The robot arm's forearm is a drawn aluminium tube, 64 mm outside with a 3 mm wall. Each end needs a fitting that is fixed in the tube for good, yet unscrews from the neighbouring casting. One design should serve both ends; that makes 80 a year.

Both castings offer the same face: 64 mm across, with a socket 54 mm in diameter and 12 mm deep. Six countersunk M4 holes enter it radially, 6 mm inside the face, at 45, 90, 135, 225, 270 and 315°. The joint must keep rain out.

The tube has a 4 mm hole 13 mm from each end, both on the same side, in line with 0° or 180° of the castings. A 4 × 6 mm pin there sets the angle. A cable with its loose wires passes through. The worst bending moment is 200 N m.

I bond the fitting into the tube. Welding would soften the drawn tube and pull the ends out of line.

It is turned from 6061-T6. The plug is 57.7 mm in diameter in the tube's 58 mm bore, which leaves 0.15 mm all round for epoxy and takes up the tube's tolerance. It is 26 mm long. At 200 N m the glue sees about 200,000/(π × 28.85² × 26) = 2.9 MPa of shear, a small part of what structural epoxy holds.

A 3 mm collar, flush with tube and casting, stops both. Beyond it an 11.5 mm spigot enters the socket. Its wall is 5 mm, for the six M4 threads, and a groove for a 1.5 mm O-ring lies between them and the collar. The threads run through to the bore behind that ring, where rain could follow them in, so the six screws must be set in sealant.

The plug has two 4 mm pin holes, opposite each other. Turned end for end, the fitting always has one under the tube's hole, so one piece does both ends. The bore is 44 mm and widens inside the plug, which saves weight and passes the wires.

The model, in CadQuery:

```python
"""Forearm end."""

import math
import cadquery as cq

port_d, socket, socket_l, port_screw, screw_in, hollow, cord = 64, 54, 12, 4, 6, 44, 1.5
SQUEEZE = 0.23
SEAL_FROM = 0.65
PORT_ANGLES = (45, 90, 135, 225, 270, 315)
PIN_D = 4
TUBES = {"Large": (86, 3, 24, 30), "Small": (64, 3, 3, 26)}  # diameter, wall, the collar of its end, and the bonded length
BOND_LINE = 0.15  # of epoxy round a tube's end, in the bore of a drawn tube to EN 754-7


def polar(r, angle, about=(0, 0)):
    return about[0] + r * math.cos(math.radians(angle)), about[1] + r * math.sin(math.radians(angle))


def heading(a, b):
    return math.degrees(math.atan2(b[1] - a[1], b[0] - a[0]))


def half_section(*points):
    """Half of a round piece: corners (radius, z), or (radius, z, chamfer)."""
    path = []
    for before, here, after in zip((points[-1], *points), points, (*points[1:], points[0])):
        if len(here) == 2:
            path.append(here)
        else:
            path += [polar(here[2], heading(here, other), here) for other in (before, after)]
    return cq.Workplane("XZ").polyline(path).close()


def drilled(plane, d, depth):
    return cq.Workplane(plane).circle(d / 2).extrude(-depth)


def radial(d, z, angles=PORT_ANGLES):
    """Where the screws that hold a spigot in its socket, or other radial holes, enter a diameter d."""
    return [cq.Plane(origin=(*polar(d / 2, angle), z), xDir=(0, 0, 1), normal=(*polar(1, angle), 0)) for angle in angles]


def gland_depth(cord):
    return round((1 - SQUEEZE) * cord, 2)


def spigot(d, z):
    """The outside of a spigot for a socket d, from its shoulder at z, with the groove for its O-ring."""
    r, root, near = d / 2 - 0.03, d / 2 - gland_depth(cord), z + round(SEAL_FROM * cord, 1)
    far = near + round(1.35 * cord, 1)
    return [(r, z), (r, near), (root, near), (root, far), (r, far), (r, z + socket_l - 0.5, 0.6)]


d, wall, collar, bonded = TUBES["Small"]
plug, end = d / 2 - wall - BOND_LINE, socket_l - 0.5

# its spigot stands on z = 0
sleeve = half_section(
    (hollow / 2, end), *spigot(socket, 0)[::-1], (port_d / 2, 0, 0.5), (port_d / 2, -collar, 0.5), (plug, -collar),
    (plug, -collar - bonded, 0.6), (plug - 3, -collar - bonded), (plug - 3, -collar - 4), (hollow / 2, -collar + 1),
).revolve(360, (0, 0, 0), (0, 1, 0))
for plane in radial(socket, screw_in):
    sleeve = sleeve.cut(drilled(plane, port_screw, (socket - hollow) / 2 + 0.5))

# Two holes, of which the one on the tube's side takes the pin.
for plane in radial(d - 2 * wall, -collar - bonded / 2, (0, 180)):
    sleeve = sleeve.cut(drilled(plane, PIN_D, 4))

result = sleeve
```
